The propulsion motor of a pusher drone has to be fixed to the flat rear face of its pod. Measured from the shaft's axis, the pod offers four 8 mm metal spacers for M4 screws, 38 mm out at the top, bottom and sides. Between them, at 45° and 22 mm out, are four 15 mm openings for cooling air and motor leads, which must stay clear. The motor's base is 64 mm across, with four M4 threads 6 mm deep on a 30 mm circle, in line with the spacers. It pushes with 24 N and twists with up to 1 N m, and a landing adds 17 N from its own weight. One goes on each aircraft, so 80 a year.

Both sets of screws lie on the same two lines, and the openings lie between them. A cross therefore joins the holes and leaves the openings clear, where a disc would cover the vents. The motor's base still lies over them, 4 mm behind the pod, so the air turns there and leaves sideways between the arms. Its way is narrowest just past each opening, 29 mm wide and 4 mm high: about 460 mm² in all, against the openings' 707 mm².

It is laser-cut from 6061-T6 and countersunk, then tumbled and anodised. The arms are 14 mm wide and 90 mm from tip to tip. The inner corners have a 9 mm radius, which strengthens them and still passes outside the 15 mm openings.

The motor's screws enter from the pod's side, so their heads must be sunk for the mount to lie flat. That sets the thickness: 4 mm holds the 2.5 mm head with metal left under it, and an M4 x 10 screw then fills the motor's 6 mm of thread. The loads are small: 1 N m at 38 mm is 6.6 N on each outer screw. A 10 mm hole is left in the centre.

The model, in CadQuery:

```python
"""Cross mount."""

import cadquery as cq

M4_CLEAR = 4.5
PUSHER_BOLTS = 30
CROSS_R = 38
CROSS_TIP = 45
CROSS_T = 4
CROSS_W = 14
CROSS_SINK = 9
CROSS_BOLTS = [(CROSS_R, 0), (0, CROSS_R), (-CROSS_R, 0), (0, -CROSS_R)]


def cross_outline(angle):
    return cq.Workplane("XY").slot2D(2 * CROSS_TIP, CROSS_W, angle)


mount = (
    cross_outline(0).extrude(CROSS_T)
    .union(cross_outline(90).extrude(CROSS_T))
    .edges("|Z")
    .edges(cq.selectors.BoxSelector((-CROSS_W, -CROSS_W, -1), (CROSS_W, CROSS_W, CROSS_T + 1)))
    .fillet(9)
)
mount = (
    mount.faces(">Z").workplane(origin=(0, 0, 0))
    .hole(2 * 5)
    .faces(">Z").workplane(origin=(0, 0, 0))
    .pushPoints(CROSS_BOLTS)
    .hole(M4_CLEAR)
    .faces("<Z").workplane(origin=(0, 0, 0))
    .polarArray(PUSHER_BOLTS / 2, 0, 360, 4)
    .cskHole(M4_CLEAR, CROSS_SINK, 90)
)

result = mount
```
